The electronics of our underwater vehicle sit on a long metal tray, fixed at one end to the cap of a dry tube. The other end hangs free, 610 mm away. Give that end a support that slides in with the tray.

The tube's bore is 248 mm, anodised and widening slightly at the mouth. The tray's end has two holes for M6 screws, 45 mm to each side of the tube's axis and level with it. There are 30 mm between the tray's end and the far cap, screw heads included.

Tray and electronics weigh about 3 kg. The air inside can be 20 °C warmer than on the day of assembly, and the support must still slide out then. One a year.

Half of 3 kg is only 15 N, so sliding matters more than strength. A disc of polyethylene runs along the bore without scratching the anodising that the tube depends on, and it can be routed from plate in minutes.

Polyethylene grows a lot with heat: 247 mm x 0.00015 x 20 °C = 0.74 mm. I therefore make the disc 247 mm across in the 248 mm bore. It still slides when warm, and at assembly it lets the tray drop by only half a millimetre.

A full disc finds its own centre whichever way the tube is turned. At 10 mm thick it leaves 20 mm before the cap, enough for the M6 heads. The two 6.6 mm screw holes lie on its centre line, 90 mm apart. Two 60 mm openings stand above and below them.

The part in CadQuery (millimetres):

```python
"""Tray disc."""

import cadquery as cq

SIDES = (-1, 1)
M6_CLEAR = 6.6
TRAY_SCREWS = 45
DISC_D = 247
DISC_T = 10

result = (
    cq.Workplane("XY")
    .circle(DISC_D / 2)
    .extrude(DISC_T)
    .faces(">Z")
    .workplane(origin=(0, 0, DISC_T))
    .pushPoints([(b * TRAY_SCREWS, 0) for b in SIDES])
    .hole(M6_CLEAR)
    .faces(">Z")
    .workplane(origin=(0, 0, DISC_T))
    .pushPoints([(0, b * 72) for b in SIDES])
    .hole(60)
)
```
